Every control wire of a robot hand runs in a sheath, and at the motor end that sheath needs a moving end piece: solid while the wire is taut, but following when it goes slack. We use 22 a year.

The sheath is 2.5 mm across, the wire in it 0.9 mm. The fixed stop has a 3 mm guide bore, at least 7.5 mm deep, with a mouth opened to 3.3 mm; the wire continues through it. Half of the stops are only 8 mm thick, and there the wire runs from the end piece's tip straight to the motor's drum, 4.3° off the bore's axis. A taut wire presses the end piece against the stop's face with up to 151 N.

A compression spring round the end piece pushes it away from the stop when the pull drops. The spring is 6 mm outside and 4.4 mm inside. It must be 8.5 mm long when the piece is seated, and it then lifts the piece by up to 4.5 mm, without letting it leave the guide. Neighbouring stops are 11 mm apart.

I turn it from 303 stainless in three steps, all on one axis. A 2.9 mm nose, 7 mm long, slides in the guide. After the full 4.5 mm of lift, 2.5 mm of it is still inside.

Behind it the body is 4.1 mm, so the spring passes over it with room to spare. Its shoulder is the hard stop: between 4.1 mm and the 3.3 mm mouth it bears on 4.6 mm², and 151 N gives about 32 MPa. While it is seated, the spring has no part in the wire's stiffness.

A 6.5 mm flange, 1 mm thick, stands 8.5 mm from the shoulder and holds the spring at its seated length.

From the flange end a 2.6 mm bore takes the sheath, 8.5 mm deep. Its floor lies 1 mm above the shoulder, so the sheath's thrust goes into solid metal. A 1.5 mm hole carries the wire on through the nose. From the middle of the sheath the hole gives the wire only 0.3 mm to the side over 7.7 mm, about 2°, so a wire that leaves at 4.3° bears on the hole's edge at the tip. A sharp edge there would fray it, so I round it to a 0.3 mm radius.

The model, in OpenSCAD:

```openscad
// Plunger.

$fn = 96;

LEAD_IN = 0.3;
WIRE_HOLE = 1.5;
SHEATH_BORE = 2.6;
GUIDE_D = 3;
PLUNGER_PLAY = 0.1;
PLUNGER_NOSE = 7;
PLUNGER_D = 4.1;
PLUNGER_FLANGE_D = 6.5;
PLUNGER_FLANGE_T = 1;
PLUNGER_FLOOR = 1;
PLUNGER_BREAK = 0.2;
SPRING_L = 8.5;
PLUNGER_L = SPRING_L + PLUNGER_FLANGE_T;

eps = 0.01;

// Half section of the sheath's seat and the wire's hole, down from the origin.
module sheath_seat(depth, seat, d) {
    polygon([
        [-eps, -seat], [d / 2, -seat], [d / 2, -LEAD_IN / 2],
        [d / 2 + LEAD_IN / 2, 0], [d / 2 + LEAD_IN / 2, eps], [-eps, eps]
    ]);
    translate([-eps, -depth - eps])
        square([WIRE_HOLE / 2 + eps, depth + 2 * eps]);
}

// Half section of the rounded mouth of the wire's hole, up from the origin.
module wire_mouth() {
    r = WIRE_HOLE / 2 + LEAD_IN;
    polygon([
        [-eps, -eps], [r, -eps],
        for (a = [270 : -7.5 : 180]) [r + LEAD_IN * cos(a), LEAD_IN + LEAD_IN * sin(a)],
        [-eps, LEAD_IN]
    ]);
}

// From the nose's tip to the flange's outer face.
module plunger_profile() {
    nose = (GUIDE_D - PLUNGER_PLAY) / 2;
    sleeve = PLUNGER_D / 2;
    flange = PLUNGER_FLANGE_D / 2;
    polygon([
        [0, -PLUNGER_NOSE],
        [nose - PLUNGER_BREAK, -PLUNGER_NOSE], [nose, PLUNGER_BREAK - PLUNGER_NOSE],
        [nose, 0], [sleeve, 0],
        [sleeve, SPRING_L], [flange, SPRING_L],
        [flange, PLUNGER_L - PLUNGER_BREAK], [flange - PLUNGER_BREAK, PLUNGER_L],
        [0, PLUNGER_L]
    ]);
}

module plunger() {
    rotate_extrude()
        difference() {
            plunger_profile();
            translate([0, PLUNGER_L])
                sheath_seat(PLUNGER_L + PLUNGER_NOSE, PLUNGER_L - PLUNGER_FLOOR, SHEATH_BORE);
            translate([0, -PLUNGER_NOSE])
                wire_mouth();  // the wire leaves aslant over this edge
        }
}

plunger();
```
